- Sets the angle of a tool block on a robot wrist, by bearing sideways between two hardened flanks.
- Datum: the block's seat plane, z = 0, up positive.
- Block, aluminium: blind 8 H6 bore opening downward at z 0.3, 14 deep.
- Flanks: 16 mm apart (±0.007), parallel from z −1.5 to −6; the gap's floor is at z −7.
- Play between the flanks: 0.003 to 0.023 mm.
- Along the flanks it must slide freely.
- Load: 0.87 kN square to the flanks, at about z −3, on steel of 60 HRC.
- The block is lifted out by hand, tilted a few degrees.
- Nobody sets the pin's angle when it is fitted.
- Dry indoor air with oil mist; 300 a year.

Because nobody sets its angle, the pin is round all over; a pin with flats would need clocking. Because it leaves at a tilt, it ends in a slice of a ball, 15.99 mm in diameter, centred at z −3.

The ball fills the gap because contact pressure demands it: (6FE*²/π³R²)^⅓ gives 3300 MPa at 0.87 kN, where steel of 60 HRC bears about 4200. An 8 mm ball would see 5200. The slice ends 3.5 mm below its centre, 0.5 mm above the gap's floor.

It is turned from 100Cr6, hardened and ground on shank and ball. The 8.025 mm shank is 12 mm long, grips over 9 mm and is pressed in up to the shoulder. A relief of 6.8 mm beside the shoulder lets the wheel run out; bending there is 870 × 5.3 / 30.9 mm³ = 150 MPa.

The model, in build123d:

```python
"""Index pin. A slice of a ball on a shank; the shoulder lies on z = 0, which is 0.3 above the block's seat plane; the ball points down."""

from math import isclose, sqrt
from build123d import *

PAD_H = 0.3
BALL_DEPTH = 3  # of the ball's centre below the block's seat plane
BALL_PLAY = 0.01  # of the largest ball in a gap of 16
BALL_LAND = 0.2  # the band at which a ball is gauged; its diagonal stays within the least play
PIN_BORE_D = 8  # H6
PIN_SHANK_D = PIN_BORE_D + 0.025  # h5: 0.01 to 0.025 tight
PIN_RAMP_L = 1  # leads the shank into its bore
PIN_NECK_D = 7.3  # the ramp's small end
PIN_RELIEF_D = 6.8  # the wheel's run-out beside the shoulder
PIN_RELIEF_W = 2
PIN_RELIEF_R = 0.5
FORK_GAP = 16  # ground
INDEX_BALL_D = FORK_GAP - BALL_PLAY  # 0.003 to 0.023 of play
INDEX_TIP = 3.5  # beyond the ball's centre
INDEX_SHANK_L = 12
INDEX_BALL_Z = -PAD_H - BALL_DEPTH


def index_ball(stock=0):
    """(r, z) of the index ball's rims, at the shoulder and at the tip."""
    ball = INDEX_BALL_D / 2 + stock
    return [(sqrt(ball ** 2 - (z - INDEX_BALL_Z) ** 2), z) for z in (0, INDEX_BALL_Z - INDEX_TIP)]


def ball_outline(d, centre, low, high):
    """Two arcs and the gauging land between them, from the point low up to the point high."""
    land = [(d / 2, centre + side * BALL_LAND / 2) for side in (-1, 1)]
    with BuildLine() as outline:
        RadiusArc(low, land[0], -d / 2)
        Line(*land)
        RadiusArc(land[1], high, -d / 2)
    return outline.line


relief, shank = PIN_RELIEF_D / 2, PIN_SHANK_D / 2
shoulder, tip = index_ball()
with BuildPart() as pin:
    with BuildSketch(Plane.XZ) as section:
        with BuildLine():
            Polyline(
                shoulder, (relief, 0), (relief, PIN_RELIEF_W), (shank, PIN_RELIEF_W), (shank, INDEX_SHANK_L - PIN_RAMP_L),
                (PIN_NECK_D / 2, INDEX_SHANK_L), (0, INDEX_SHANK_L), (0, tip[1]), tip,
            )
            add(ball_outline(INDEX_BALL_D, INDEX_BALL_Z, tip, shoulder))
        make_face()
        fillet(section.vertices().filter_by(lambda corner: isclose(corner.X, relief)), PIN_RELIEF_R)
    revolve(axis=Axis.Z)

result = pin.part
```
